Belly door of a camera drone. It shuts the battery in and carries the camera. Datum: body centre, ground z = 0, nose toward -y.

- Bay: 21.4 wide, y -20.6 to 31.1, rim at z 54.4. A bulkhead at y -14 leaves the space ahead of it free, up to z 67.
- Catch: ledge at z 55.8 in the bay's front wall, 17 wide.
- Hinge: two hooks open to the rear, 2.6 bore and 2.6 wide, at x ±13.1, y 28.5, z 53.1. Opens 130° with the camera on.
- Cell: 36.5 x 20 x 7, middle at y 5, underside at z 55.1; needs air. Foam under the bay's roof presses it down, and through it keeps the door down on its catch.
- Camera rail: 14 x 1.3 x 16 long, middle at y -5.5, on a 10 wide neck, pushed on from behind; a groove in its rear half, 6 wide and 0.8 deep, starts with a 45° slope. The 12 g camera must not rattle, and must come off rearward by hand or in a crash.
- Crash blows on the camera must not reach the cell.
- 100,000 a year, opened daily without tools.

Hinge, catch and camera mount are moulded in one ABS piece, so there is no pin or spring to fit. Windows over each undercut let the core or cavity through, which saves slides.

The 0.9 mm plate laps the bay's rim by 1.5 mm at the sides and the front corners, so a blow from below goes into the body. Toward the rear it narrows to pass between the hooks. There two 2.4 mm stubs snap in, and a heel inside the bay keeps them from sliding out while the door is shut.

The catch is a U-shaped spring, 16 mm wide and 1.35 mm thick. Folding it gives about 22 mm of bending length in 12.5 mm of height. Its barb catches 0.65 mm, and a tab at the front frees it.

Two lipped hooks and a front stop hold the rail. A tongue, cut free on three sides, carries a 45° detent that presses the rail forward and down, and yields to a rearward push. Two ribs carry the cell 0.7 mm above it. Under a flat top that would be too little while the rail slides on or off: the detent then rises 0.7 mm and the tongue's free end about 0.85 mm, so it would press on the cell. A crash that tears the camera off can also force the rail up through its 0.15 mm of play; the detent then rises 0.85 mm and the free end about 1.05 mm. So the tongue's top is bevelled, from nothing 4 mm behind its free end to 0.5 mm deep at that end. This gives the end 1.2 mm to rise in: about 0.35 mm to spare by hand, and 0.15 mm in a crash.

CAD program (CadQuery, mm):

```python
"""Battery door."""

import math
import cadquery as cq

WALL = 0.9
PIN_DRAFT = 0.6  # bosses, ribs and cores
BELLY_Z = 54.4
BELLY_VENT_PITCH = 3
BAY_W = 21.4
BAY_FRONT = -20.6
BAY_REAR = 31.1
BAY_L = BAY_REAR - BAY_FRONT
DOOR_Z, DOOR_GAP, DOOR_LAP = BELLY_Z - WALL, 0.2, 1.5  # it laps the bay's rim, which takes a blow on the camera past the cell
DOOR_VENT_Y, DOOR_VENT_L, DOOR_VENT_W, DOOR_VENT_COUNT = 15, 15, 1.5, 4
HINGE_Y, HINGE_Z, STUB_D, HEEL_H = 28.5, 53.1, 2.4, 1
CRADLE_X = 13.1
CRADLE_W = 2.6
CRADLE_T = 1.5
LATCH_W, LATCH_T, LATCH_ROOT_Y, LATCH_TOP_Z, LATCH_BEND_Y, LATCH_BEND_R = 16, 1.35, -16.7, 64, -17.2, 0.6
LATCH_BARB_W = 7
LATCH_CATCH = 0.65
LATCH_LEDGE_Z = 55.8
LATCH_PLAY = 0.55  # the barb dips 0.3 as it bends back, and must still rise over its ledge
LATCH_TAB_W, LATCH_TAB_T, LATCH_TAB_Y, LATCH_TAB_Z = 14, 1.2, -26.5, 50.5  # ahead of the lens ring
RAIL_W, RAIL_T, RAIL_L, RAIL_PLAY, RAIL_SIDE_PLAY, HOOK_LIP, HOOK_WALL = 14, 1.3, 16, 0.15, 0.05, 1.5, 1.05
DETENT_W, DETENT_L, DETENT_H, DETENT_SLOPE, DETENT_PRELOAD = 7, 9.5, 0.5, 45, 0.2
TONGUE_BEVEL_L, TONGUE_BEVEL_H = 4, 0.5  # the tongue's free end rises up to 1.05 under the cell
CAMERA_Y = -5.5
BOARD_Z = 68
CELL_L = 36.5
CELL_Y = 5
CELL_Z = 55.1


def tan(degrees):
    return math.tan(math.radians(degrees))


def pair(x, y):
    return [(x, y), (-x, y)]


def pad(length, width, z0, z1, draft=PIN_DRAFT):
    """A rectangular boss or core, length by width at z0, that narrows toward z1 (or widens, with a negative draft)."""
    less = abs(z1 - z0) * tan(draft)
    return (
        cq.Workplane("XY", origin=(0, 0, z0))
        .rect(length, width)
        .workplane(offset=z1 - z0)
        .rect(length - 2 * less, width - 2 * less)
        .loft(ruled=True)
    )


def prism(points, width):
    """An outline in (y, z), drawn out to both sides along x."""
    return cq.Workplane("YZ").polyline(points).close().extrude(width / 2, both=True)


DOOR_W = BAY_W + 2 * DOOR_LAP
RAIL_FRONT, RAIL_Z = CAMERA_Y - RAIL_L / 2, DOOR_Z - RAIL_T - RAIL_PLAY
HOOK_X, HOOK_Z = RAIL_W / 2 + RAIL_SIDE_PLAY, RAIL_Z - HOOK_WALL
LATCH_FACE_Y, LATCH_CATCH_Z = BAY_FRONT + DOOR_GAP + 0.1, LATCH_LEDGE_Z + LATCH_PLAY


def door_latch():
    """The U-shaped spring, drawn in (y, z)."""
    inner, outer = LATCH_BEND_R, LATCH_BEND_R + LATCH_T
    knee, tip = (LATCH_FACE_Y + LATCH_T + 0.05, LATCH_CATCH_Z), (LATCH_FACE_Y + LATCH_T, DOOR_Z - LATCH_TAB_T)
    latch = (
        cq.Workplane("YZ")
        .moveTo(LATCH_BEND_Y - inner, LATCH_TOP_Z)
        .threePointArc((LATCH_BEND_Y, LATCH_TOP_Z + inner), (LATCH_BEND_Y + inner, LATCH_TOP_Z))
        .lineTo(LATCH_ROOT_Y, DOOR_Z)
        .lineTo(LATCH_ROOT_Y + LATCH_T + 0.25, DOOR_Z)
        .lineTo(LATCH_BEND_Y + outer, LATCH_TOP_Z)
        .threePointArc((LATCH_BEND_Y, LATCH_TOP_Z + outer), (LATCH_BEND_Y - outer, LATCH_TOP_Z))
        .lineTo(LATCH_FACE_Y + 0.05, LATCH_CATCH_Z)
        .lineTo(LATCH_FACE_Y, DOOR_Z)
        .lineTo(LATCH_FACE_Y, tip[1])
        .lineTo(*tip)
        .lineTo(*knee)
        .close()
        .extrude(LATCH_W, both=True)
    )
    sides = pad(LATCH_W, BAY_L, DOOR_Z, BOARD_Z).union(pad(LATCH_W, BAY_L, DOOR_Z, LATCH_TAB_Z))
    return latch.intersect(sides)


def barb_window():
    """The blade of the core that forms the barb's underside passes through the tab."""
    reach = 2.5
    return pad(LATCH_BARB_W + 1, reach, DOOR_Z - LATCH_TAB_T - 0.1, DOOR_Z, 0).translate((0, LATCH_FACE_Y - reach / 2, 0))


def hook_windows():
    """The core that forms the top of each hook's lip leaves a window over it. The lip dips to its middle as the rail's draft does, so the rail can't rock."""
    end_z = RAIL_Z + RAIL_L * tan(PIN_DRAFT)
    seat = prism([(CAMERA_Y - RAIL_L, end_z), (CAMERA_Y, RAIL_Z), (CAMERA_Y + RAIL_L, end_z), (CAMERA_Y + RAIL_L, BOARD_Z), (CAMERA_Y - RAIL_L, BOARD_Z)], DOOR_W)
    core = pad(HOOK_LIP, RAIL_L - 2, RAIL_Z, DOOR_Z + 2, -PIN_DRAFT)
    return [core.translate((x, y, 0)).intersect(seat) for x, y in pair(HOOK_X - HOOK_LIP / 2, CAMERA_Y)]


def door_stubs():
    start, end = HOOK_X + 0.3, CRADLE_X + CRADLE_W / 2
    return [
        cq.Workplane("YZ", origin=(side * start, HINGE_Y, HINGE_Z)).circle(STUB_D / 2).extrude(side * (end - start))
        for side in (-1, 1)
    ]


def plate(length, width, y):
    """A piece of the door's floor, centred on y."""
    return cq.Workplane("XY", origin=(0, y, DOOR_Z)).rect(length, width).extrude(WALL)


front, shoulder, rear = BAY_FRONT - DOOR_LAP, HINGE_Y - STUB_D / 2 - CRADLE_T - 1.5, BAY_REAR - DOOR_GAP
tail_w, nose_y = BAY_W - 2 * DOOR_GAP, CAMERA_Y - 0.5
vents = (
    cq.Workplane("XY", origin=(0, DOOR_VENT_Y, DOOR_Z))
    .rarray(BELLY_VENT_PITCH, 1, DOOR_VENT_COUNT, 1)
    .slot2D(DOOR_VENT_L, DOOR_VENT_W, 90)
    .extrude(WALL)
)
door = (
    plate(DOOR_W, shoulder - front, (front + shoulder) / 2)
    .edges("|Z")
    .fillet(1.5)
    .union(plate(tail_w, rear, rear / 2).edges("|Z").fillet(0.6))
    .cut(plate(LATCH_W + 2, 10, LATCH_ROOT_Y + 0.1 - 5))
    .cut(vents)
)
# A tongue, cut free on three sides, carries the detent
door = door.cut(plate(DETENT_W + 2, DETENT_L + 1.5, nose_y - 1 + (DETENT_L + 1.5) / 2))
door = door.union(plate(DETENT_W, DETENT_L + 0.5, nose_y + (DETENT_L + 0.5) / 2))
# The detent's slope presses the camera's rail down on the hooks and forward on the stop; it is drawn into the rail by its preload
rise = RAIL_PLAY + DETENT_PRELOAD
start, foot = CAMERA_Y - rise / tan(DETENT_SLOPE), DOOR_Z - RAIL_PLAY - DETENT_H - DETENT_PRELOAD
toe = start + (DOOR_Z - foot) / tan(DETENT_SLOPE)
door = door.union(prism([(start, DOOR_Z), (toe, foot), (toe + 0.4, foot), (toe + 2.5, DOOR_Z)], DETENT_W - 2))
# The tongue's top falls away to its free end, which so keeps off the cell while the rail passes
low, high = BELLY_Z - TONGUE_BEVEL_H, BELLY_Z + TONGUE_BEVEL_H
door = door.cut(prism([(nose_y - 0.5, low), (nose_y, low), (nose_y + 2 * TONGUE_BEVEL_L, high), (nose_y - 0.5, high)], DETENT_W + 1))
# The latch, its barb, and its tab with a lip for the finger
door = door.union(door_latch())
catch_y = BAY_FRONT - LATCH_CATCH
barb = [(catch_y, LATCH_CATCH_Z), (catch_y + 0.02, LATCH_CATCH_Z + 0.4), (LATCH_FACE_Y + 0.8, LATCH_CATCH_Z + 4), (LATCH_FACE_Y + 0.8, LATCH_CATCH_Z)]
door = door.union(prism(barb, LATCH_W).intersect(pad(LATCH_BARB_W, BAY_L, LATCH_CATCH_Z, BOARD_Z)))
tab = pad(LATCH_TAB_W, LATCH_FACE_Y + 0.5 - LATCH_TAB_Y, DOOR_Z, DOOR_Z - LATCH_TAB_T)
door = door.union(tab.translate((0, (LATCH_TAB_Y + LATCH_FACE_Y + 0.5) / 2, 0)))
lip = pad(LATCH_TAB_W, LATCH_TAB_T, DOOR_Z, LATCH_TAB_Z)
door = door.union(lip.translate((0, LATCH_TAB_Y + LATCH_TAB_T / 2, 0)))
door = door.cut(barb_window())
# Two hooks and a stop take the camera's rail. The hooks' walls run on, from the latch to the hinge, as a frame that stiffens the door
hook = pad(HOOK_LIP + HOOK_WALL - 0.1, RAIL_L - 2.1, DOOR_Z, HOOK_Z)
for x, y in pair(HOOK_X + (HOOK_WALL - HOOK_LIP + 0.1) / 2, CAMERA_Y):
    door = door.union(hook.translate((x, y, 0)))
start = LATCH_ROOT_Y + 0.1
frame = pad(HOOK_WALL, HINGE_Y - start, DOOR_Z, HOOK_Z)
for x, y in pair(HOOK_X + HOOK_WALL / 2, (start + HINGE_Y) / 2):
    door = door.union(frame.translate((x, y, 0)))
for window in hook_windows():
    door = door.cut(window)
stop = pad(RAIL_W + HOOK_WALL, HOOK_WALL, DOOR_Z, HOOK_Z)
door = door.union(stop.translate((0, RAIL_FRONT - HOOK_WALL / 2, 0)))
# Two ribs carry the cell over the tongue; the heel keeps the stubs in their cradles while the door is shut
rib = pad(WALL, CELL_L - 4, BELLY_Z, CELL_Z)
for x, y in pair(HOOK_X + WALL, CELL_Y):
    door = door.union(rib.translate((x, y, 0)))
heel = pad(RAIL_W, WALL, BELLY_Z, BELLY_Z + HEEL_H)
door = door.union(heel.translate((0, rear - WALL / 2 - 0.02, 0)))
for stub in door_stubs():
    door = door.union(stub)

result = door
```
